A hydraulic cylinder raises the digging head of a small dredger. Its rod end is pinned between two identical lugs on top of the head's hood; this is one of them.

- Datum: the pin's axis, level and across the machine. Pin 20 mm.
- The hood's flat top, 4 mm sheet, lies 48 mm below it.
- An upright cross plate, 4 mm thick and 120 mm high, stands on the hood with its rear face 42 mm ahead of the axis.
- The rod's eye is 25 mm wide and 40 mm across; the lugs stand 27 mm apart.
- The cylinder comes from behind, 40 to 59 degrees above level.
- Load on the pair: 20 kN push, 12 kN pull.
- The pin's head is kept by an M6 screw 17.5 mm below the axis.
- 80 a year, for use in silty water.

Thin hood sheet cannot take 20 kN at a point, so the lug has to spread it. I cut it from 10 mm 304 plate with an 80 mm foot along the hood, and carry its front edge up the cross plate for 56 mm. The downward part of the push, 13 to 17 kN on the pair, then goes into that plate, which stands on edge to it and passes it across the hood. The forward part, 10 to 15 kN, goes through the foot into the hood's top, along the sheet; the cross plate would only bend under it.

Round the pin the lug has a 24 mm radius. Half the push on a 20 x 10 mm bearing face is 50 MPa. In pull, 14 mm of metal on each side of the hole carries 6 kN at about 21 MPa.

The keeper screw's thread lies below the pin, where the plate widens, with 4.5 mm of metal between the two holes. Laser cutting gives the outline. The pin's bore is drilled and reamed through both lugs after welding, since heat would pull two finished holes out of line.

The model, in CadQuery:

```python
"""Rod lug. It reaches the cross plate, whose rear face is at SPILL_Y and which carries its downward force across the hood.

The origin is the machine's, not the pin's axis, which stands at CYLINDER_EYE. x runs forward, y up, and z through the lug's thickness.
"""

import math
import cadquery as cq


def polar(r, angle, x=0.0, y=0.0):
    return x + r * math.cos(math.radians(angle)), y + r * math.sin(math.radians(angle))


LUG_T = 10
PIN_D = 20
LUG_R = 24
CYLINDER_EYE = (1088, 273)
KEEPER_R = 17.5  # a screw through its head keeps each pin in, and from turning
HOOD_TOP = 225
SPILL_Y = 1130


y, z = CYLINDER_EYE
eye = cq.Workplane("XY").moveTo(y, z).circle(LUG_R).extrude(LUG_T)
result = (
    cq.Workplane("XY")
    .polyline([(y - 38, HOOD_TOP), (SPILL_Y, HOOD_TOP), (SPILL_Y, z + 8), polar(LUG_R, 68, y, z), polar(LUG_R, 165, y, z)])
    .close()
    .extrude(LUG_T)
    .union(eye)
    .moveTo(y, z)
    .circle(PIN_D / 2)
    .moveTo(y, z - KEEPER_R)
    .circle(6 / 2)
    .cutThruAll()
)
```
